This is the body of a hobby servo, holding motor, angle sensor and the feet of the gear train. 100,000 a year, dry use. Sizes in mm; z = 0 is the joint with the top case, x runs along the body, and all axes lie on y = 0.

- Top case: outline 40.4×19.7 and cavity 38.5×17.8 at z 0; a column of 2.1 radius round each screw fills the cavity's corners.
- Cover: outline 40.8×20.1 at z -20.7, lip 39.6×18.9×0.7.
- Four 2 mm screws pass at x ±17.8, y ±7.8.
- x -10.3: ball bearing, bore 6, width 2.5, underside z -0.75, load 156 N. The gear on it has a 13 hub from the same underside and a 17 wheel from z 1.05. Below the bearing, sensor 11×11×4.5, face z -3.6, shaft 3 upward, held by a 2×4 tapping screw with a 6 mm washer head.
- x 1.1: bush 4.5×1.9, top z -2.15, and in it a 2 mm pin, foot z -4.15; above the bush a 15.7 wheel, z -2.1 to -1.1.
- x 10.1: motor 17×18.5, face z -4.7, pilot 5, M1.6 screws at y ±5.2. Its 3.5 pinion, top z -0.7, drives that wheel. Above stands a fixed 2 mm pin, foot z 0.55, inside a gear's 7 mm hollow that ends at z 3.2.
- Lead 4.5×1.5 at z -22.5, pinched to 1.2 at x -16.5 against a 5 mm wide anvil on the cover. Beside the anvil lies the end of the control board, top z -23.6, which this part keeps down.

Everything hangs from one deck, so I mould the part in PA6-GF30 with a 1.2 mm deck sunk 2.4 mm below the joint.

The bearing rides on a 5.98 mm post. 156 N at 1.25 mm above its shoulder gives about 11 MPa. Ribs tie the post's foot to the walls, and a flat on it lets the 15.7 mm wheel go in off its place.

The fixed pin must stand over a turning pinion. A 6.2 mm hood covers the pinion, opens toward the wheel, and grips the pin over 2.6 mm; it clears the 7 mm hollow by 0.4 mm a side.

Under the deck, a half ring steadies the motor, which is screwed to its seat. A fence with eight crush ribs takes up the sensor's play, and a screw boss beside it clamps the body. A cross wall reaches down to pinch the lead.

A lip 0.7 mm high with two 2.6 mm tongues guides the top case. The 2.2 mm screw channels are cored from both ends and meet half way, which keeps the core pins short.

CAD program (CadQuery, mm):

```python
"""Middle case."""

import math
import cadquery as cq

CASE_L, CASE_W, CASE_R = 40.8, 20.1, 1.0  # at the lower seam
DRAFT, DRAFT_SHORT = 0.5, 1.0
HEAD_PROUD, COVER_H, MIDDLE_H = 0.3, 6.8, 20.7
LOWER_SEAM = HEAD_PROUD + COVER_H
SEAM = LOWER_SEAM + MIDDLE_H
TAPER = MIDDLE_H * math.tan(math.radians(DRAFT))
TOP_L, TOP_W = CASE_L - 2 * TAPER, CASE_W - 2 * TAPER  # at the upper seam
WALL = 1.15
TOP_WALL = 0.95
LIP_T, LIP_H, LIP_PLAY = 0.8, 0.7, 0.05
GUIDE_X, GUIDE_L, GUIDE_H = -5.0, 18.0, 2.6  # two tongues on the lip, which find the top case before the pins meet their bushes
LEAD_IN = 0.3
EDGE_R = 0.2
ROOM_R = 0.3
OUTPUT_X, OUTPUT_CENTRES, PIN_CENTRES = -10.3, 11.4, 9.0
CENTRE_X = OUTPUT_X + OUTPUT_CENTRES
MOTOR_X = CENTRE_X + PIN_CENTRES
PIN_BOSS_D = 6.9
SCREW_X, SCREW_Y = 17.8, 7.8
SCREW_D = 2.0
SCREW_CLEAR = 2.2
PILOT_D = 1.7
COLUMN_R = 2.1
SCREWS = [(sx * SCREW_X, sy * SCREW_Y) for sx in (-1, 1) for sy in (-1, 1)]
SKIRT = 0.56
DECK_Z = -2.4
DECK_T = 1.2
END_PLAY, FLOAT, GEAR_GAP = 0.05, 0.2, 0.35  # between thrust faces; over each stack, for the tolerance of two mouldings; between wheels that overlap
GEAR_1_Z = -2.1
WHEEL_1_T = 1.0
PINION_1_L = 3.05
GEAR_3_Z = GEAR_1_Z + PINION_1_L + END_PLAY
PINION_3_L = 7.4
WHEEL_2_Z = GEAR_1_Z + WHEEL_1_T + GEAR_GAP
HAT_H = 5.8
HAT_WEB = 1.85
PINION_2_Z = WHEEL_2_Z + HAT_H - HAT_WEB
NYLON_PRESS = 0.05
BUSH_D = 4.5
BUSH_L = 1.9
UPPER_BUSH_Z, LOWER_BUSH_Z = GEAR_3_Z + PINION_3_L + FLOAT, GEAR_1_Z - END_PLAY - BUSH_L
PIN_D, PIN_BORE, PIN_PRESS, CENTRE_PIN_L, REAR_PIN_L = 2.0, 2.02, 0.02, 14.5, 9.8  # the gears run on the pins, which slip into the bushes; the rear one is pressed into the hood
PIN_TOP = UPPER_BUSH_Z + BUSH_L - 0.15
HOOD_D, HOOD_BORE, HOOD_CEILING, HOOD_Z = 6.2, 4.0, -0.3, PINION_2_Z - END_PLAY
HOOD_MOUTH = 0.9
HOOD_BROW = 1.8
OUTPUT_Z = WHEEL_2_Z
BEARING_BORE = 6.0
BEARING_W = 2.5
RELIEF = 0.2
POST_SLIP = 0.02
POST_BORE, POST_SHOULDER_D, POST_FLAT, POST_RIB_T, POST_RIB_PITCH = 3.2, 7.0, 2.6, 1.2, 2.8
POST_TOP = OUTPUT_Z + BEARING_W - 0.1
MOTOR_D = 17.0
MOTOR_L = 18.5
MOTOR_Z = -4.7
MOTOR_PLAY = 0.1
PILOT_PLAY = 0.02
MOTOR_BOSS_D = 5.0
MOTOR_BOSS_H = 1.2
MOTOR_STANDOFF = 0.4
MOTOR_POCKET_Z = -13.0
MOTOR_SCREW_Y = 5.2
MOTOR_SCREW_CLEAR = 1.8
MOTOR_PAD_D = 4.0
POT_W = 11.0
POT_H = 4.5
POT_R = 1.0
POT_PLAY = 0.1
POT_Z = DECK_Z - DECK_T
POT_FENCE = 1.1
POT_FENCE_H = 2.5
CRUSH_R, CRUSH_PITCH, CRUSH = 0.4, 7.0, 0.045  # eight ribs in the fence, each crushed so far by the body
POT_BOSS_D = 4.3
POT_BOSS_WALL = 1.05
POT_NIP = 0.2
POT_SCREW_X = OUTPUT_X + POT_W / 2 + POT_PLAY + POT_BOSS_WALL + SCREW_D / 2
LEAD_Z = 5.3
CLAMP_X, CLAMP_T, CLAMP_W, CLAMP_GAP, ANVIL_W = -16.55, 1.0, 10.0, 1.2, 5.0  # cord grip, which also holds the board's end
BOARD_T = 1.0
BOARD_Z = SEAM + MOTOR_Z - MOTOR_L - MOTOR_STANDOFF - BOARD_T
ANVIL_PLAY = 0.3


def tan(degrees):
    return math.tan(math.radians(degrees))


def level(z, x=0):
    return cq.Workplane("XY", origin=(x, 0, z))


def turned(points):
    """A round piece, from the (radius, height) corners of half its section."""
    return cq.Workplane("XZ").polyline(points).close().revolve(360, (0, 0, 0), (0, 1, 0))


def rounded(length, width, r):
    return cq.Sketch().rect(length, width).vertices().fillet(r)


def cornered(length, width, corner_r, blend=0.5):
    """A rectangle whose four corners give way to the screw columns."""
    inner = cq.selectors.BoxSelector((-SCREW_X, -SCREW_Y, -1), (SCREW_X, SCREW_Y, 1))
    return (
        cq.Sketch()
        .rect(length, width)
        .rarray(2 * SCREW_X + CASE_W, 2 * SCREW_Y + CASE_W, 2, 2)
        .rect(CASE_W + 2 * corner_r, CASE_W + 2 * corner_r, mode="s")
        .reset()
        .vertices(inner)
        .fillet(corner_r)
        .reset()
        .vertices("<X or >X or <Y or >Y")
        .fillet(blend)
        .reset()
    )


def gear_room(inset=0.0, blend=0.5):
    return cornered(TOP_L - 2 * (TOP_WALL + inset), TOP_W - 2 * (TOP_WALL + inset), COLUMN_R + inset, blend)


def bore(d, z0, z1, lead_in=0.0, draft=0.0):
    """The solid of a moulded hole from its mouth at z0 to its floor at z1, where it is d across."""
    way, mouth = math.copysign(1, z1 - z0), d / 2 + abs(z1 - z0) * tan(draft)
    entry = [(mouth + lead_in, z0), (mouth - lead_in * tan(draft), z0 + way * lead_in)] if lead_in else [(mouth, z0)]
    return turned([(0, z0), *entry, (d / 2, z1), (0, z1)])


lip, well = gear_room(LIP_PLAY), gear_room(LIP_PLAY + LIP_T, EDGE_R)
room = (
    level(-MIDDLE_H)
    .placeSketch(cornered(CASE_L - 2 * WALL, CASE_W - 2 * WALL, COLUMN_R, 0.6))
    .extrude(POT_Z + MIDDLE_H, taper=DRAFT)
    .faces(">Z")
    .edges()
    .fillet(ROOM_R)
)
holes = [(bore(SCREW_CLEAR, LIP_H - MIDDLE_H, -MIDDLE_H / 2, 0, DRAFT), SCREWS),
         (bore(SCREW_CLEAR, 0, -MIDDLE_H / 2, 0, DRAFT), SCREWS),
         (bore(POST_BORE, POT_Z, POST_TOP, LEAD_IN, DRAFT), [(OUTPUT_X, 0)]),
         (bore(BUSH_D - NYLON_PRESS, DECK_Z, LOWER_BUSH_Z, EDGE_R), [(CENTRE_X, 0)]),
         (bore(PIN_BORE, LOWER_BUSH_Z, PIN_TOP - CENTRE_PIN_L), [(CENTRE_X, 0)]),
         (bore(PIN_D - PIN_PRESS, HOOD_Z, PIN_TOP - REAR_PIN_L, EDGE_R), [(MOTOR_X, 0)]),
         (bore(MOTOR_BOSS_D + PILOT_PLAY, MOTOR_Z, MOTOR_Z + MOTOR_BOSS_H + RELIEF, LEAD_IN), [(MOTOR_X, 0)]),
         (bore(HOOD_BORE, MOTOR_Z, HOOD_CEILING, 0, DRAFT_SHORT), [(MOTOR_X, 0)]),
         (bore(MOTOR_SCREW_CLEAR, MOTOR_Z, DECK_Z, 0, DRAFT), [(MOTOR_X, MOTOR_SCREW_Y), (MOTOR_X, -MOTOR_SCREW_Y)]),
         (bore(PILOT_D - 0.1, POT_Z - POT_H + POT_NIP, POT_Z, EDGE_R, DRAFT), [(POT_SCREW_X, 0)])]

# The motor's pocket: a half ring that runs into the side walls
half_round = (
    cq.Sketch()
    .circle(MOTOR_D / 2 + MOTOR_PLAY + WALL)
    .push([(-MOTOR_D / 2, 0)])
    .rect(MOTOR_D, CASE_W - WALL, mode="i")
    .reset()
)
pocket = (
    level(POT_Z, MOTOR_X)
    .placeSketch(half_round)
    .extrude(MOTOR_POCKET_Z - POT_Z, taper=DRAFT_SHORT)
    .cut(bore(MOTOR_D + 2 * MOTOR_PLAY, MOTOR_POCKET_Z, POT_Z, LEAD_IN, DRAFT).translate((MOTOR_X, 0, 0)))
)


def hood_part(d, front, z):
    """A round piece of the hood, cut flat toward gear 1."""
    half = math.sqrt((d / 2) ** 2 - front**2)
    return (
        level(z, MOTOR_X)
        .moveTo(-front, -half)
        .threePointArc((d / 2, 0), (-front, half))
        .close()
        .extrude(HOOD_Z - z, taper=DRAFT)
    )


# Hood over the motor pinion, open toward gear 1; it carries the rear pin
hood = hood_part(HOOD_D, HOOD_MOUTH, DECK_Z).union(hood_part(HOOD_BORE - 0.1, HOOD_BROW, HOOD_CEILING))

# Upper half of the cord grip: a cross wall whose end pinches the lead, with two legs that stand on the board
height = SEAM + POT_Z - BOARD_Z - BOARD_T - END_PLAY
root = CLAMP_T / 2 + height * tan(DRAFT)
pinch_z = LEAD_Z + CLAMP_GAP / 2 - SEAM
bridge = (
    cq.Workplane("XZ")
    .polyline([
        (CLAMP_X - root, POT_Z),
        (CLAMP_X - CLAMP_T / 2, POT_Z - height),
        (CLAMP_X + CLAMP_T / 2, POT_Z - height),
        (CLAMP_X + root, POT_Z),
    ])
    .close()
    .extrude(SCREW_Y - SCREW_CLEAR / 2 - 0.5, both=True)
    .cut(
        level(LIP_H - MIDDLE_H, CLAMP_X)
        .rarray(1, CLAMP_W + CASE_W, 1, 2)
        .rect(2 * CLAMP_T, CASE_W)
        .extrude(-COVER_H)
    )
    .cut(level(pinch_z, CLAMP_X).rect(2 * CLAMP_T, ANVIL_W + 2 * ANVIL_PLAY).extrude(-COVER_H))
    .edges("|Y")
    .filter(lambda e: abs(e.Center().z - pinch_z) < 1e-4)
    .fillet(LEAD_IN)
)

# Post for the lower bearing; a flat lets gear 1 pass
post_r = (BEARING_BORE - POST_SLIP) / 2
post = turned([
    (0, DECK_Z),
    (POST_SHOULDER_D / 2, DECK_Z),
    (POST_SHOULDER_D / 2 - (OUTPUT_Z - DECK_Z) * tan(DRAFT), OUTPUT_Z),
    (post_r, OUTPUT_Z),
    (post_r, POST_TOP - LEAD_IN),
    (post_r - LEAD_IN, POST_TOP),
    (0, POST_TOP),
]).cut(
    level(DECK_Z, POST_FLAT + POST_SHOULDER_D / 2)
    .rect(POST_SHOULDER_D, POST_SHOULDER_D)
    .extrude(POST_TOP - DECK_Z, taper=-DRAFT)
)

case = level(-MIDDLE_H).placeSketch(rounded(CASE_L, CASE_W, CASE_R)).extrude(MIDDLE_H, taper=DRAFT)

# Lip for the top case with its two tongues, and the sunk gear deck
case = case.union(level(0).placeSketch(lip).extrude(LIP_H, taper=3))
case = case.cut(level(LIP_H).placeSketch(well).extrude(DECK_Z - LIP_H, taper=DRAFT))
outer = TOP_W / 2 - TOP_WALL - LIP_PLAY
guide = (
    cq.Workplane("YZ", origin=(GUIDE_X, 0, 0))
    .polyline([
        (outer - LIP_T, 0),
        (outer, 0),
        (outer, GUIDE_H - LEAD_IN),
        (outer - EDGE_R, GUIDE_H),
        (outer - LIP_T, GUIDE_H),
    ])
    .close()
    .extrude(GUIDE_L)
)
case = case.union(guide).union(guide.mirror("XZ"))

# Room for motor and potentiometer
case = case.cut(room).union(pocket)

# Rebate for the cover's lip
case = case.cut(
    level(-MIDDLE_H)
    .placeSketch(rounded(CASE_L - 2 * SKIRT, CASE_W - 2 * SKIRT, CASE_R - SKIRT))
    .extrude(LIP_H, taper=3)
)
case = case.union(bridge)

# Seat of the motor's face, which also holds the centre pin
seat_h = MOTOR_Z - POT_Z
case = (
    case
    .union(level(POT_Z, MOTOR_X).circle(MOTOR_BOSS_D / 2 + WALL).extrude(seat_h, taper=DRAFT_SHORT))
    .union(
        level(POT_Z, MOTOR_X)
        .slot2D(2 * MOTOR_SCREW_Y + MOTOR_PAD_D, MOTOR_PAD_D, 90)
        .extrude(seat_h, taper=DRAFT_SHORT)
    )
    .union(level(POT_Z, CENTRE_X).circle(PIN_BOSS_D / 2).extrude(seat_h, taper=DRAFT_SHORT))
)

# Fence with crush ribs, and screw boss, for the potentiometer
case = (
    case
    .union(
        level(POT_Z, OUTPUT_X)
        .placeSketch(rounded(POT_W + 2 * POT_FENCE, POT_W + 2 * POT_FENCE, POT_R + POT_FENCE))
        .extrude(-POT_FENCE_H, taper=DRAFT_SHORT)
    )
    .union(level(POT_Z, POT_SCREW_X).circle(POT_BOSS_D / 2).extrude(POT_NIP - POT_H, taper=DRAFT_SHORT))
    .cut(
        level(POT_Z, OUTPUT_X)
        .placeSketch(rounded(POT_W + 2 * POT_PLAY, POT_W + 2 * POT_PLAY, POT_R))
        .extrude(-POT_H, taper=-DRAFT)
    )
)
across = POT_W + 2 * (CRUSH_R - CRUSH)
for pitches in ((across, CRUSH_PITCH), (CRUSH_PITCH, across)):
    case = case.union(
        level(POT_Z, OUTPUT_X).rarray(*pitches, 2, 2).circle(CRUSH_R).extrude(LEAD_IN - POT_FENCE_H)
    )
case = case.union(post.translate((OUTPUT_X, 0, 0)))

# Ribs tie the post to the walls against the force of the last mesh
rib_h = OUTPUT_Z - GEAR_GAP - DECK_Z
end_rib_l = TOP_L / 2 + OUTPUT_X - TOP_WALL - LIP_T / 2
case = case.union(
    level(DECK_Z, OUTPUT_X)
    .rarray(POST_RIB_PITCH, 1, 2, 1)
    .rect(POST_RIB_T, TOP_W - 2 * TOP_WALL - LIP_T)
    .extrude(rib_h, taper=DRAFT_SHORT)
).union(
    level(DECK_Z, OUTPUT_X - end_rib_l / 2)
    .rect(end_rib_l, POST_RIB_T)
    .extrude(rib_h, taper=DRAFT_SHORT)
)
case = case.union(hood)

for hole, places in holes:
    for x, y in places:
        case = case.cut(hole.translate((x, y, 0)))

result = case
```
